This cover encloses the belt drive, valve and circuit board behind the plate of a robot arm. 300 a year.

Datum: sideways from the mast's drive face, back from the plate's rear face, up from the cross beam's underside.

- Plate: 15 mm thick, lower edge 2 mm up, top edge 395 mm up, outer edge 116 mm sideways. A flat side sheet will close that edge.
- Pulley: 66 mm across, 79 mm sideways, 302 mm up.
- Circuit board: far edge 123 mm back.
- A bracket, 60 mm high and centred 134 mm up, passes out through the back, up to 72 mm sideways.
- A hose and a thin lead leave the back about 70 mm up, up to 96 mm sideways. Leads up to 6 mm thick come in over the plate's top, up to 28 mm sideways.
- The moving mast fills the first 24 mm sideways; a chain runs from 154 mm back.
- The underside must be flush with the beam. The cover must come off with hose, leads and bracket in place.

The cover rides on a fast arm and only keeps off dirt and chance touches, so 1.5 mm 5052 sheet is enough. It is no guard: fingers can reach the belt drive through the open side toward the mast and the gap at the top. The cell's interlocked fence must keep people away while the robot runs. The cover is laser-cut, rolled at the top, then folded.

One strip, 86 mm wide, makes floor, back and top. It starts 30 mm from the mast's face, 6 mm clear of the moving parts, and ends at the plate's outer edge. The floor slips under the plate with 0.5 mm to spare and lies flush with the beam. The back's outside is 127 mm from the plate, 2.5 mm clear of the board inside.

Over the drive, the back curves forward on radii of 550 and 70 mm. It ends in a lip 23 mm above the plate. The leads enter on the mast's side, 2 mm clear of the strip's edge.

Two notches are open toward the mast: 66 mm high for the bracket, 32 mm for the hose and the thin lead. The cover therefore slides off sideways with everything still connected. The side sheet is welded on, stiffens the curve and takes the screws.

The model, in FreeCAD:

```python
"""Runner cover. The mast's drive face lies at x = 0, and sideways runs toward -x in the finished part, which is mirrored last.
The plate's rear face lies at y = -88, with back toward +y, and the cross beam's underside at z = 540."""

import math
import FreeCAD as App
import Part
from FreeCAD import Vector

X, Y, Z = Vector(1, 0, 0), Vector(0, 1, 0), Vector(0, 0, 1)

KICK_Z = 540
PLATE_Y, PLATE_T = -103, 15
PLATE_BACK = PLATE_Y + PLATE_T
UPRIGHT_W = (6, 64)
UPRIGHT_Z = 674
OUTRIGGER_T = 8
OUTRIGGER_H = 60
COVER_W0, COVER_W1 = 30, 116
COVER_T, HOSE_NOTCH_AT = 1.5, (98, 610, 32, 8)  # the notch: its end's w, z, height, radius
COVER_BACK, COVER_TOP = 39, 1012
COVER = [(PLATE_Y, KICK_Z), (COVER_BACK, KICK_Z, 8), (COVER_BACK, 860, 550), (-6, COVER_TOP, 70), (PLATE_BACK, COVER_TOP, COVER_T), (PLATE_BACK, 958)]  # y, z, inner radius


def pair(middle, apart):
    return [middle - apart / 2, middle + apart / 2]


OUTRIGGER_FACE = UPRIGHT_W[1] + OUTRIGGER_T


def outline(points):
    """A face through corners (u, v), or (u, v, radius) where they are rounded."""
    corners = [Vector(p[0], p[1], 0) for p in points]
    ends = []
    for k, (p, at) in enumerate(zip(points, corners)):
        a = (corners[k - 1] - at).normalize()
        b = (corners[(k + 1) % len(points)] - at).normalize()
        r, half = p[2] if len(p) > 2 else 0, a.getAngle(b) / 2
        middle = at + (a + b).normalize() * (r / math.sin(half) - r)
        ends.append((at + a * (r / math.tan(half)), middle, at + b * (r / math.tan(half)), r))
    edges = []
    for (a, m, b, r), following in zip(ends, ends[1:] + ends[:1]):
        if r:
            edges.append(Part.Arc(a, m, b).toShape())
        if (following[0] - b).Length > 1e-6:
            edges.append(Part.LineSegment(b, following[0]).toShape())
    return Part.Face(Part.Wire(edges))


def oblong(u0, u1, v0, v1, r=0):
    return outline([(u0, v0, r), (u1, v0, r), (u1, v1, r), (u0, v1, r)])


def prism(axis, face, start, end):
    """Extrudes a face along an axis. Along X it is drawn in (y, z), along Y in (x, z)."""
    turn = App.Rotation(Vector(1, 1, 1), 120) if axis == X else App.Rotation(X, 90)
    face.Placement = App.Placement(axis * start, turn)
    return face.extrude(axis * (end - start))


def folded(path, t):
    """The section of a sheet whose outside follows the path, which bends to the left; each bend names its own inner radius."""
    corners = [Vector(p[0], p[1], 0) for p in path]
    left = [Z.cross((b - a).normalize()) for a, b in zip(corners, corners[1:])]
    near, far = [], []
    for k, (p, at) in enumerate(zip(path, corners)):
        a, b = left[max(k - 1, 0)], left[min(k, len(left) - 1)]
        radius = p[2] if len(p) > 2 else 0
        inside = at + (a + b) * (t / (1 + a.dot(b)))
        near.append((at.x, at.y, radius + t if radius else 0))
        far.append((inside.x, inside.y, radius))
    return outline(near + far[::-1])


cover = prism(X, folded(COVER, COVER_T), COVER_W0, COVER_W1)
cover = cover.cut(prism(Y, oblong(0, OUTRIGGER_FACE + 3, *pair(UPRIGHT_Z, OUTRIGGER_H + 6), 3), COVER_BACK - COVER_T, COVER_BACK))
end, z, high, r = HOSE_NOTCH_AT
cover = cover.cut(prism(Y, oblong(0, end, *pair(z, high), r), COVER_BACK - COVER_T, COVER_BACK))  # the hose and the thin lead leave here for the chain, and the cover slides off them

result = cover.mirror(Vector(0, 0, 0), X)
Part.show(result)
```
